- Presses a flat mica heater evenly onto the hot wall of an oven chamber, so that no part of it lifts and burns out.
- Datum: centre of the heater's outer face.
- Heater: 110 x 320 x 4 mm, with holes on its long centreline at 0 and ±110 mm. A terminal block, 32 mm wide and standing 18 mm above the datum, covers the last 18 mm at one end.
- Three M5 studs come through those holes and stand 9 mm above the heater. Flanged nuts, 5 mm high, go on them.
- Lagging begins 26 mm above the heater. A temperature sensor stands 1 mm beyond one long edge.
- Heater at 240 °C, heated and cooled daily for years, with no access.
- 1,200 a year.

Three nuts on one line must press a plate 110 mm wide, so the clamp has to be stiff between them; contact along its edges is to be tested. I fold the two long edges up 12 mm, away from the heater. In 1.5 mm sheet this channel is about 40 times as stiff along its length as the flat sheet, and it still ends 14 mm short of the lagging.

The web is as wide as the heater, 110 mm, and stops short of the sensor. It is 276 mm long, which leaves 4 mm to the terminal block and 22 mm unpressed at the far end, but it fits either way round.

Stainless 304 stands 240 °C without scaling or paint. Holes of 5.5 mm clear the M5 studs as the parts grow. With 1.5 mm of clamp on it, each stud still has 7.5 mm for its 5 mm nut. Laser cutting and two bends make it.

The model, in FreeCAD:

```python
"""Heater clamp."""

import FreeCAD as App
import Part
from FreeCAD import Vector

T = 1.5
HEATER_SIZE = (110, 320, 4)
STUD_PITCH = 110


def block(x, y, z, r):
    """A box whose two bottom edges along y are rounded."""
    box = Part.makeBox(x[1] - x[0], y[1] - y[0], z[1] - z[0], Vector(x[0], y[0], z[0]))
    edges = [
        e for e in box.Edges
        if abs(e.CenterOfMass.z - z[0]) < 1e-6 and abs(e.CenterOfMass.y - (y[0] + y[1]) / 2) < 1e-6
    ]
    return box.makeFillet(r, edges)


def holes(places, d):
    """Holes under fasteners."""
    return [Part.makeCylinder(d / 2, 30, p - Vector(0, 0, 15)) for p in places]


def span(half):
    return -half, half


def folded(x, y, z, t=T):
    """Sheet on the bottom of a box, with flanges on its x faces; the inside radius is t."""
    outside = block(x, y, z, 2 * t)
    inside = block((x[0] + t, x[1] - t), (y[0] - 1, y[1] + 1), (z[0] + t, z[1] + 1), t)
    return outside.cut(inside)


clamp = folded(span(HEATER_SIZE[0] / 2), span(HEATER_SIZE[1] / 2 - 22), (0, 12))
clamp = clamp.cut(holes([Vector(0, k * STUD_PITCH, 0) for k in (-1, 0, 1)], 5.5))

result = clamp
Part.show(result)
```
